Design the inner end of a brush roller for a pool robot. Two rollers share one fixed line, a 12.7 stainless axle, and turn at different speeds, up to 62 rpm. This piece closes the roller's tube at the robot's middle and carries it on the axle. There are four a robot, so 12,000 a year.

From the robot's mid-plane, going outward:
- a centre ring's hub ends at 4.5, and its rim, 73 across, at 2.5;
- the ABS tube begins at 12, with 60 outside and a 55.6 bore that narrows by 0.55° a side;
- a soft brush sleeve, 67 across, begins at 13 and must not creep inward off the tube.

The bearing runs in pool water without grease. On land it carries about 25 N. The tube must flood and drain quickly. Axle and centre ring keep the piece from leaving the tube.

Running wet on stainless steel without grease points to acetal, so bearing and cap become one moulding.

The sleeve is 15.2 long with a bore of 13.0 at its tightest, which leaves 0.3 on the axle. At 25 N its pressure is 25 / (12.7 × 15.2) = 0.13 MPa, little for acetal. The sleeve begins at 4.8, so it runs 0.3 from the centre ring's hub.

A spigot 8 long enters the tube with a few hundredths of squeeze on the radius. A light press is enough, since the neighbours hold the cap in. The disc is 2.5 thick and 66.4 across. It stands 3.2 above the tube all round and stops the brush sleeve.

Six 7 holes in the disc let water in and out. The bore widens slightly from its middle to both ends, so each mould half draws its own pin.

The model, in OpenSCAD:

```openscad
// Tube cap. Closes the wheel tube at the middle and runs on the axle.

$fn = 96;

AXLE_D = 12.7;
BORE = AXLE_D + 0.3;
SLEEVE_R = 33.5;
RING_HUB = 4.5;
DRUM_X0 = 195;
TUBE_L = 183;
TUBE_BORE = 27.8;

x0 = RING_HUB + 0.3;
x1 = DRUM_X0 - TUBE_L;
bore = TUBE_BORE;

// A profile of [radius, along] revolved about z.
module cap_body() {
    rotate_extrude()
        polygon([
            [BORE / 2 + 0.5, x0],
            [9, x0],
            [9.1, x1 - 2.5],
            [SLEEVE_R - 1, x1 - 2.5],
            [SLEEVE_R - 0.3, x1 - 1.8],
            [SLEEVE_R - 0.3, x1],
            [bore + 0.04, x1],
            [bore - 0.03, x1 + 7],
            [bore - 0.6, x1 + 8],
            [bore - 2.2, x1 + 8],
            [bore - 2.4, x1],
            [9.1, x1],
            [9, x1 + 8],
            [BORE / 2 + 0.5, x1 + 8],
            [BORE / 2 + 0.08, x1 + 7.5],
            [BORE / 2, x1],
            [BORE / 2 + 0.07, x0 + 0.5]
        ]);
}

// The axle runs along x.
rotate([90, 0, 90])
    difference() {
        cap_body();
        // drain holes
        for (k = [0:5])
            rotate([0, 0, 60 * k])
                translate([17.5, 0, x1 - 3])
                    cylinder(d = 7, h = 4);
    }
```
